The shaft of a direct-drive servo motor gives 9.54 N m at peak and turns at up to 3,500 rpm, with 392 N radial at z = -19.5 mm and 147 N axial either way, where z runs rearward in mm from the flange face; 10,000 are needed a year. A hub with a 19 mm bore goes on from the end at -35, stops at -4, and is driven by a 6 x 6 x 25 key centred at -19.5 and held by an M6 screw 20 deep. Behind it come a 20 mm lip seal (-3 to 2), a 6204 bearing (5 to 19) that locates the shaft both ways, a rotor core with end rings, 22 mm bore (27 to 86), a floating 6202 (96 to 107), and at 108.5 a sensor magnet's holder with a 6 mm pilot and an M3 screw.

Everything is on one axis, so it is turned from C45 bar, with the seats ground. The largest diameter is a 25 mm collar from 19 to 27. The front bearing stops on one side of it and the rotor core on the other, and from there the steps fall toward both ends so that each part slides on.

One 20 mm length serves the hub's stop, the seal and the front bearing. The seal's lip rubs there at 3.7 m/s and needs a track of at least 45 HRC, but C45 bar as turned has less than 25, and would wear and leak. So from -3 to 2 the shaft is induction-hardened to 45 HRC or more, which C45 takes, and then ground, at the cost of one more operation. A circlip groove, 19 mm across, holds the bearing's front; it starts 1.7 mm behind the hardened track, and is cut after the quench, which could crack its sharp corners; this second turning is a further operation. Bending there is 392 x 24.5 / 673 = 14 MPa, and 16 MPa under the bearing's middle. The groove's sharp corners can raise the 14 about fivefold, to 71 MPa, but C45 bears some 250 MPa in rotating bending, so the groove costs no strength that matters.

The core's seat is 22.05 mm; the press fit carries the torque without a key. A 19 mm step stops the rear bearing. In the keyway, 9.54 N m puts 1,004 N on a flank 19 mm long and 3 mm deep, or 18 MPa. The rear end has a 6 mm pilot bore and an M3 thread.

The part in build123d (millimetres):

```python
"""Shaft."""

from math import hypot, radians, tan
from build123d import *

pilot_h = 3
shaft_d, shaft_out = 19, 35
shoulder_at, shoulder_lead = -pilot_h - 1, 0.15  # a hub stops on the shaft, clear of the seal and of the motor housing's pilot, which stands pilot_h ahead of the flange face
end_thread, end_thread_depth, end_drill_depth = 6, 20, 24
key_w, key_len, key_depth, key_at = 6, 25, 3.5, -19.5  # DIN 6885 A
keyway_w = key_w - 0.03
front_bore = 20  # the seal's lip runs on this length too: induction-harden to 45 HRC or more from -3 to 2, then grind
front_w = 14
front_at = 5
rear_bore = 15
rear_at = 96
shaft_groove_w = 1.3
shaft_groove_d = 19
lead_in = 0.5
stack_at, sheet_t, sheets = 29, 0.5, 110
stack_len = sheet_t * sheets
stack_end = stack_at + stack_len
core_bore = 22
core_press = 0.05
balance_t = 2
collar_d, rear_collar_d, shaft_end = 25, 19, 108.5
holder_pilot_d = 6
holder_seat_depth = 3.5
holder_thread_depth = 10
holder_drill_depth = 12
m3 = 3
m3_drill = 2.5
HIGH = (Align.CENTER, Align.CENTER, Align.MAX)


def slope(degrees):
    return tan(radians(degrees))


def level(z):
    return Plane.XY.offset(z)


def turned(*points, rounded=(), radius=1):
    """A body of revolution about Z through (r, z) points; those numbered in rounded get the radius."""
    with BuildPart(mode=Mode.PRIVATE) as body:
        with BuildSketch(Plane.XZ) as section:
            Polygon(*points, align=None)
            if rounded:
                fillet([section.vertices().sort_by_distance(points[k])[0] for k in rounded], radius)
        revolve(axis=Axis.Z)
    return body.part


def tube(bore, outside, z0, z1):
    return turned((bore / 2, z0), (outside / 2, z0), (outside / 2, z1), (bore / 2, z1))


def tapped_hole(d, drill, thread_depth, drill_depth):
    """A blind thread down from the origin, plain at its major diameter."""
    return turned((0, 0), (0, -drill_depth - drill / 2 / slope(59)), (drill / 2, -drill_depth), (drill / 2, -thread_depth), (d / 2, -thread_depth), (d / 2, 0))


core_at, core_end = stack_at - balance_t, stack_end + balance_t
bearing_grip = 0.01  # k6 seats


def shaft_steps():
    """Each diameter of the shaft with where it starts and ends, from the output end."""
    return [(shaft_d, -shaft_out, shoulder_at), (front_bore + bearing_grip, shoulder_at, front_at + front_w), (collar_d, front_at + front_w, core_at),
            (core_bore + core_press, core_at, core_end + 1), (rear_collar_d, core_end + 1, rear_at), (rear_bore + bearing_grip, rear_at, shaft_end)]


profile = [(0, -shaft_out)]
for k, (d, z0, z1) in enumerate(shaft_steps()):  # each step has a chamfer on the end that faces away from the collar
    profile += [(d / 2 - (shoulder_lead if k else lead_in), z0), (d / 2, z0 + lead_in)] if k < 2 else [(d / 2, z0)]
    profile += [(d / 2, z1 - lead_in), (d / 2 - lead_in, z1)] if k > 2 else [(d / 2, z1)]
profile = [p for p, q in zip(profile, [None] + profile) if q is None or hypot(p[0] - q[0], p[1] - q[1]) > 0.02]
with BuildPart() as shaft:
    add(turned(*profile, (0, shaft_end)))
    add(tube(shaft_groove_d, collar_d, front_at - shaft_groove_w, front_at), mode=Mode.SUBTRACT)
    with BuildSketch(Plane.YZ.offset(shaft_d / 2 - key_depth)):
        with Locations((0, key_at)):
            SlotCenterToCenter(key_len - key_w, keyway_w, rotation=90)
    extrude(amount=key_w, mode=Mode.SUBTRACT)
    with Locations(Location((0, 0, -shaft_out), (180, 0, 0))):
        add(tapped_hole(end_thread, 5, end_thread_depth, end_drill_depth), mode=Mode.SUBTRACT)
        Cone(2.5, 3.4, 0.9, align=HIGH, mode=Mode.SUBTRACT)
    with Locations(level(shaft_end)):  # seat and thread for the magnet holder
        add(tapped_hole(m3, m3_drill, holder_thread_depth, holder_drill_depth), mode=Mode.SUBTRACT)
        Cylinder(holder_pilot_d / 2, holder_seat_depth, align=HIGH, mode=Mode.SUBTRACT)

result = shaft.part
```
